Behind a robot's roll drive a toothed belt runs in a pocket that must be shut against welding dust, while a sleeved bundle of wires, 11 mm thick, enters on the roll axis through a bought M20 × 1.5 gland with 6 mm of thread. All positions are from that axis, on the housing's flat back face, which is 114 mm across. The pocket's opening is a 50 mm circle on the axis, joined by a 46 mm circle 32 mm above. The upper part is already closed by a motor plate whose lower edge is 17.2 mm above the axis once the belt is tight. Two M4 threads lie 32 mm to either side, 6 mm below the axis. One is needed per robot, 300 a year.

The gland sets the thickness. Its 6 mm of thread wants a full 6 mm of metal, four turns at 1.5 mm pitch, so I tap the plate itself and need no nut inside, where the belt pulley turns.

The plate is 82 mm wide and reaches from 30 mm below the axis to 16.7 mm above. That laps the round opening by 5 mm at the bottom and leaves a seam of 0.5 mm to the motor plate. The seam is there because the motor plate's place depends on belt tension. The cover goes on last, and liquid gasket fills the gap.

Aluminium 5052 keeps 6 mm plate light on a moving arm. It is laser cut, tapped and painted, and two M4 screws hold it.

The part in OpenSCAD (millimetres):

```openscad
/*
Belt cover.

Y is the roll axis and Z is up. The housing's back face is at Y = 51, and the plate lies behind it, from Y = 45 to 51.
*/

$fn = 96;

CLEARANCE = 4.5;  // M4
GLAND_PORT = 20;  // EN 60423 M20x1.5
ROLL_Y = 51;
BELT_COVER = [-41, 41, -30, 16.7];  // with the motor plate, it closes the belt room; it goes on once the belt is tight, and its liquid gasket fills the seam
BELT_COVER_T = 6;
BELT_COVER_R = 5;
BELT_COVER_TAPS = [[-32, -6], [32, -6]];
BELT_GLAND_TAP = [0, 0];

// A rectangle from u0 to u1 and from v0 to v1, with rounded corners.
module panel(u0, u1, v0, v1, radius) {
    offset(r = radius)
        offset(delta = -radius)
            translate([u0, v0])
                square([u1 - u0, v1 - v0]);
}

module cover() {
    translate([0, ROLL_Y, 0])
        rotate([90, 0, 0])
            linear_extrude(height = BELT_COVER_T)
                difference() {
                    panel(BELT_COVER[0], BELT_COVER[1], BELT_COVER[2], BELT_COVER[3], BELT_COVER_R);
                    for (p = BELT_COVER_TAPS)
                        translate(p)
                            circle(d = CLEARANCE);
                    translate(BELT_GLAND_TAP)
                        circle(d = GLAND_PORT);
                }
}

cover();
```
